Seven aluminium tabs stand out from the front of a transformer coil. An electrician bolts a cable to one of them, and the spanner must not strain the winding.

Datum: the coil's front face at mid-height. It is flat over 90 mm and rounded beyond.

- Tabs are 24 x 4 mm, at heights 168, 132, 96, 60, 24, -12 and -48 mm, by turns 25 mm right and left of the middle. Each has a foot 40 mm wide that stands 8 mm out from the face.
- M8 bolts, tightened at 14 N m, stand upright 36 mm out with 24 mm washers.
- The part goes on from the front after the tabs are welded. Tape then binds it to the coil at both ends.
- The coil is 420 mm high; another band takes its top 30 mm.
- An output terminal hangs in front and should be screened from the coil's heat, but air must still rise along the coil.
- The coil reaches 190 °C. Quantity: 6,000 a year.

A channel of pultruded GRP insulates the tabs. To stand the coil's 190 °C it must be made with the high-temperature resin of a 220 °C insulation system; common polyester would fail. Flat stock of 105 x 20 mm is sawn to 390 mm, which fills the height below the upper band, then hollowed and slotted on a router in one set-up.

- **Hollow:** 93 mm wide and 8 mm deep, it takes the tabs' feet with 1.5 mm to spare at each side. It is open at both ends, so air rises behind the board.
- **Slots:** 30 x 5 mm, they pass the 24 x 4 mm tabs but not the 40 mm feet. A pull on the cable therefore goes into the board and its bands.
- **Legs:** 6 mm wide, they rest on the turns and hold them down. Across their inner edges 14 N m becomes 14,000 / 93 = 150 N: one leg presses on the turns, and the bands hold the other.
- **Front wall:** at 12 mm thick it ends 20 mm from the coil, which leaves 4 mm to the washers.
- **Edges:** 3 mm radii keep the taut tape from being cut.

The part in FreeCAD (millimetres):

```python
"""Tap board. A channel that is slipped over the seven tabs and banded on. It takes the spanner's torque and the cable's pull off the turns, which its legs hold down,
and screens the output terminal from the coil. Air rises behind it; the tabs are bedded in their slots with resin putty.
The origin is the middle of the coil, whose front face lies at y = -148; the tabs point to -y, and z is up."""

import FreeCAD as App
import Part
from FreeCAD import Vector

LEG_W, STACK = 90, 116  # width and depth of the core's leg, which stands inside the coil
LV_BUILD = 10
LAYER_TURNS = (32, 32, 32, 30)  # HV, with a duct after the second layer
TURN_PITCH, LAYER_T, PAPER_T = 12, 4.7, 0.4  # the covered strip as wound, and the layer insulation
LEG_LINER_T, FORMER_T, BARRIER_T = 2, 2, 2  # insulation from leg to LV, and from LV to HV
COIL_PLAY = 1  # a side, so that a coil drops over its lined leg
DUCT = 10
WEDGE_T = 6
BAND_W = 30
LAYER_PITCHES = [turns + 1 for turns in LAYER_TURNS]  # a helix takes one pitch more than its turns
WINDING_H, PACKING_H = LAYER_PITCHES[0] * TURN_PITCH, TURN_PITCH
COIL_H = WINDING_H + 2 * PACKING_H
TURN_ZS = [(turn + 0.5) * TURN_PITCH - WINDING_H / 2 for turn in range(LAYER_PITCHES[0])]
FORMER_IN = Vector(LEG_W / 2 + LEG_LINER_T + COIL_PLAY, STACK / 2 + WEDGE_T, 0)
FORMER_OUT = FORMER_IN + Vector(FORMER_T, FORMER_T, 0)
LV_IN = FORMER_OUT + Vector(0, DUCT, 0)
BUILD_INS = [LV_IN, LV_IN + Vector(LV_BUILD, LV_BUILD + DUCT, 0)]
BUILD_OUTS = [inner + Vector(LV_BUILD, LV_BUILD, 0) for inner in BUILD_INS]
LV_OUT = BUILD_OUTS[-1]
BARRIER_IN = LV_OUT + Vector(0, DUCT, 0)
HV_IN = BARRIER_IN + Vector(BARRIER_T, BARRIER_T, 0)
LAYER_INS = [HV_IN + Vector(1, 1, 0) * (layer * (LAYER_T + PAPER_T)) + Vector(0, DUCT * (layer // 2), 0) for layer in range(len(LAYER_TURNS))]
LAYER_OUTS = [inner + Vector(LAYER_T, LAYER_T, 0) for inner in LAYER_INS]
HV_OUT = LAYER_OUTS[-1]
TAPS = 7
TAP_TURNS = 3
TAP_X = 25  # left and right by turns
TAP_FOOT_D = 8
TAP_REACH = 36  # from the coil's face to its bolt
TAP_BOARD_W, TAP_BOARD_T = 105, 12
TAP_BOARD_LEG, TAP_BOARD_EDGE = 6, 3  # the width of its legs, and the radius under the bands
TAP_SLOT_L, TAP_SLOT_W = 30, 5
TAP_BOARD_H = COIL_H - BAND_W
TAP_BOARD_TOP = TAP_BOARD_H - COIL_H / 2
TAP_SPOTS = [Vector(TAP_X * (-1) ** tap, -HV_OUT.y, TURN_ZS[LAYER_TURNS[-1] - tap * TAP_TURNS]) for tap in range(TAPS)]


def tap_slots(spots):
    r = TAP_SLOT_W / 2
    x = TAP_SLOT_L / 2 - r
    slots = []
    for spot in spots:
        wire = Part.Wire([
            Part.LineSegment(spot + Vector(-x, 0, -r), spot + Vector(x, 0, -r)).toShape(),
            Part.Arc(spot + Vector(x, 0, -r), spot + Vector(x + r, 0, 0), spot + Vector(x, 0, r)).toShape(),
            Part.LineSegment(spot + Vector(x, 0, r), spot + Vector(-x, 0, r)).toShape(),
            Part.Arc(spot + Vector(-x, 0, r), spot + Vector(-x - r, 0, 0), spot + Vector(-x, 0, -r)).toShape(),
        ])
        slots.append(Part.Face(wire))
    return slots


depth = TAP_FOOT_D + TAP_BOARD_T
bottom = TAP_BOARD_TOP - TAP_BOARD_H
board = Part.makeBox(TAP_BOARD_W, depth, TAP_BOARD_H, Vector(-TAP_BOARD_W / 2, -HV_OUT.y - depth, bottom))
uprights = [e for e in board.Edges if abs(e.Vertexes[0].Z - e.Vertexes[1].Z) > 1]
board = board.makeFillet(TAP_BOARD_EDGE, uprights)

channel_w = TAP_BOARD_W - 2 * TAP_BOARD_LEG
board = board.cut(Part.makeBox(channel_w, TAP_FOOT_D, TAP_BOARD_H, Vector(-channel_w / 2, -HV_OUT.y - TAP_FOOT_D, bottom)))
board = board.cut([slot.extrude(Vector(0, -TAP_REACH, 0)) for slot in tap_slots(TAP_SPOTS)])

result = board
Part.show(result)
```
